- Carries a wire feeder on top of a welding robot's elbow.
- Datum: centre of the four M6 threads in the elbow's pad, at x ±11, y ±19; z = 0 is the seat, which is the top of a 4 mm conduit stay that lies on the pad under the same screws; x points along the forearm.
- Feeder: flat mounting face at y −39, facing away from the pad's centre, with M6 threads at x 19, z 26 and 46. Its body reaches down to z 14 over the pad.
- The feeder must shift at least 8 mm each way along x, to take up differences in the torch cable's length.
- Load: 100 N downward, centred about 40 mm from the mounting face, on an arm that starts and stops all day.
- Fitted and adjusted with a hex key; spatter and dust.
- Yearly need: 1,500.

The pad is level and the feeder's face is upright, so one fold in a sheet joins them. I use 4 mm S355, laser-cut and folded with a 4 mm inside radius.

The fold is 116 mm long. Under 100 N at about 42 mm it sees 4.2 N m on 116 × 4² / 6 = 309 mm³, or 14 MPa. That leaves plenty for the arm's jerks.

The floor has four 6.6 mm holes. The M6 heads rise to z 10, 4 mm below the feeder, so the bracket is screwed down first and the feeder then hung on the wall. The wall has two slots that let the feeder slide 10 mm each way. They lie level, one above the other, so the feeder stays square as it moves. Tumbling takes off the burrs, and zinc plating protects the slots where screws scrape.

The part in CadQuery (millimetres):

```python
"""Feeder bracket.

The origin lies at x 29, y 5 from the brief's datum; z = 0 is the seat, as there.
FEEDER_PAD and the second figures of FEEDER_SCREWS are heights above the elbow's axis. The seat is one sheet above the pad, on the conduit stay.
"""

import cadquery as cq


def grid(us, vs):
    return [(u, v) for u in us for v in vs]


CLEAR = {3: 3.4, 4: 4.5, 5: 5.5, 6: 6.6, 8: 9, 10: 11, 12: 13.5, 16: 18}
FEEDER_PAD, FEEDER_PAD_SCREWS = 82, grid((-40, -18), (-24, 14))
BRACKET_SHEET, BRACKET_FOLD = 4, -40  # the fold starts here; its inside radius is one thickness
BRACKET_WALL_AT = BRACKET_FOLD - BRACKET_SHEET
FEEDER_FLOOR = [(44, 0, 0), (44, 66, 6), (-72, 66, 6), (-72, 0, 0)]  # x, distance from the fold
FEEDER_WALL = [(-72, 0, 0), (-76, 36, 5), (22, 76, 8), (44, 22, 10), (44, 0, 0)]
FEEDER_SCREWS, FEEDER_SLIDE = [(-10, 112), (-10, 132)], 10


def plate(plane, outline):
    """A sheet on a plane; its outline is a list of corners (u, v, radius)."""
    body = plane.polyline([(u, v) for u, v, _ in outline]).close().extrude(BRACKET_SHEET)
    for u, v, radius in outline:
        if radius:
            middle = plane.plane.toWorldCoords((u, v, BRACKET_SHEET / 2))
            body = body.edges(cq.selectors.NearestToPointSelector(middle.toTuple())).fillet(radius)
    return body


def angle_bracket(floor, wall):
    """A floor on z = 0 with a wall folded up at its -y side."""
    t, start, end = BRACKET_SHEET, wall[0][0], wall[-1][0]
    fold = (
        cq.Workplane("XZ", origin=(0, BRACKET_FOLD, 0))
        .moveTo(start, 0)
        .rect(end - start, t, centered=False)
        .revolve(90, (0, 2 * t), (-1, 2 * t))
    )
    return (
        plate(cq.Workplane("XY", origin=(0, BRACKET_FOLD, 0)), floor)
        .union(fold)
        .union(plate(cq.Workplane("XZ", origin=(0, BRACKET_WALL_AT, 2 * t)), wall))
    )


pad_holes = (
    cq.Workplane("XY")
    .pushPoints(FEEDER_PAD_SCREWS)
    .circle(CLEAR[6] / 2)
    .extrude(BRACKET_SHEET)
)
slots = (
    cq.Workplane("XZ", origin=(0, BRACKET_WALL_AT, 0))
    .pushPoints([(x, z - FEEDER_PAD - BRACKET_SHEET) for x, z in FEEDER_SCREWS])
    .slot2D(2 * FEEDER_SLIDE + CLEAR[6], CLEAR[6])
    .extrude(BRACKET_SHEET)
)

result = angle_bracket(FEEDER_FLOOR, FEEDER_WALL).cut(pad_holes).cut(slots)
```
